An electronics card slides in and out through the front of a power unit while 120 V parts beside it stay live; this part guides the card and, with the bay empty, keeps a finger 12 mm thick and 80 mm long away from them. Measure from the card's centreline, the case floor and the front wall's outer face. The card is 62 mm wide and 1.6 mm thick, centred 15.9 mm above the floor; its parts reach from 11.1 mm (over the middle 52 mm) to 31.2 mm up. Its socket, 134 mm back, catches an error of 1 mm. The floor is earthed steel, painted, and has M3 screw holes 39.6 mm to each side, 28 and 108 mm back. Room is 39 mm high, 45 mm to each side, and from 3 to 134 mm back. The card is pulled with up to 40 N. Indoors, 4,000 a year.

Guiding and guarding both want walls along the card, so one folded tunnel does both. It is galvanised steel, 1.21 mm thick, punched on a turret and folded like a hat.

Inside it is 62.8 mm wide, 0.4 mm clear of the card on each side. Lips pushed 2.5 mm inward form guides 84 mm long with a 2.5 mm gap, so the card stays within 0.45 mm of its height between them. The socket is 29 mm beyond their end; there a tilted card can be 0.45 × 71 / 42 = 0.76 mm off by the guides alone, and the funnel, good for 1 mm, still catches it. In front of them, lips slanted at 15° narrow from 8 mm to 2 mm and lead the card in.

The tunnel is 120 mm long and ends 123 mm behind the front face, beyond the finger's 80 mm. The openings left by the lips are 2.5 mm high, too narrow for it. At 37 mm high, the roof clears the card's tallest part by 4.6 mm.

The feet turn outward, clear of the card. Their drawn M3 collars give 4.6 turns of thread.

The tunnel has no sure earth yet: paint parts its feet from the floor, and a loose 120 V wire could make it live to a finger in the bay. Before it is made, the floor's drawing must keep two strips free of paint, from 31 to 46 mm to each side and from 2 to 125 mm back. The whole of both feet then bears on bare steel, and their own zinc stays unpainted to suit. Bare spots round the screw holes alone would not do, as the paint about them would hold the feet up.

CAD program (CadQuery, mm):

```python
"""Card cage. A tunnel that guides the card, and keeps a finger in the empty bay from the mains.

The origin lies on the card's centreline and on the floor, 63 mm behind the front wall's outer face; +y points to the front.
PLATE_Z, CARD_Z and CARD_MID count from the floor's underside, which is T lower.
"""

import math
import cadquery as cq

T = 1.21  # thickness of the sheet, bent at a radius of one thickness
KNEE = 2 * T  # outside radius of a bend
COLLAR = 1.1  # height of a tapped M3 collar
PLATE_Z = 12.3
PCB = 1.6
CARD = (62, 132)
CARD_POST = 4
CARD_Z = PLATE_Z + CARD_POST
CAGE_IN = CARD[0] + 0.8
CAGE_H = 37
CAGE_L = 120
CAGE_FOOT = 12  # never painted: the feet are to earth the tunnel, on two strips of the floor that must be left bare
GUIDE_L, GUIDE_GAP, GUIDE_H = 84, 2.5, 2.5
FLARE_Y, FLARE_L, FLARE_ANGLE, THROAT = 51.5, 12, 15, 2  # slanted lips before the guides: 8 apart at the bay, 2 at their throat
FLARE_RISE = THROAT / 2 + FLARE_L / 2 * math.sin(math.radians(FLARE_ANGLE))
FOOT_HOLES = [(s * (CAGE_IN / 2 + T + CAGE_FOOT - 5), y) for s in (-1, 1) for y in (-45, 35)]
CARD_MID = CARD_Z + PCB / 2


def tapped_collar(sheet, points, d=3):
    """A thread in a collar that is drawn from the far side of a sheet whose face lies on z = 0."""
    spots = cq.Workplane("XY").pushPoints(points)
    collars = spots.circle((d + T) / 2).extrude(T + COLLAR)
    threads = cq.Workplane("XY").pushPoints(points).circle(d / 2).extrude(T + COLLAR)
    return sheet.union(collars).cut(threads)


wall, toe = CAGE_IN / 2 + T, CAGE_IN / 2 + T + CAGE_FOOT
cage = (
    cq.Workplane("XZ", origin=(0, CAGE_L / 2, 0))
    .polyline([(0, CAGE_H - T), (wall - T, CAGE_H - T), (wall - T, 0), (toe, 0), (toe, T), (wall, T), (wall, CAGE_H), (0, CAGE_H)])
    .close()
    .extrude(CAGE_L)
)
for (x, z), r in (((wall - T, CAGE_H - T), T), ((wall, CAGE_H), KNEE), ((wall, T), T), ((wall - T, 0), KNEE)):
    cage = cage.edges("|Y").edges(cq.selectors.NearestToPointSelector((x, 0, z))).fillet(r)

for s in (-1, 1):
    for y, rise, long, slant in ((0, GUIDE_GAP / 2, GUIDE_L, 0), (FLARE_Y, FLARE_RISE, FLARE_L, FLARE_ANGLE)):
        lip = cq.Workplane(
            cq.Plane(origin=(wall, y, CARD_MID - T + s * rise), xDir=(0, -s, 0), normal=(-1, 0, 0))
        ).transformed(rotate=(0, 0, -s * slant))
        cage = cage.cut(lip.box(long, T + GUIDE_H, T, centered=(True, False, False), combine=False))
        cage = cage.union(lip.box(long, T, T + GUIDE_H, centered=(True, False, False), combine=False))

cage = cage.mirror("YZ", union=True)
cage = tapped_collar(cage, FOOT_HOLES)

result = cage
```
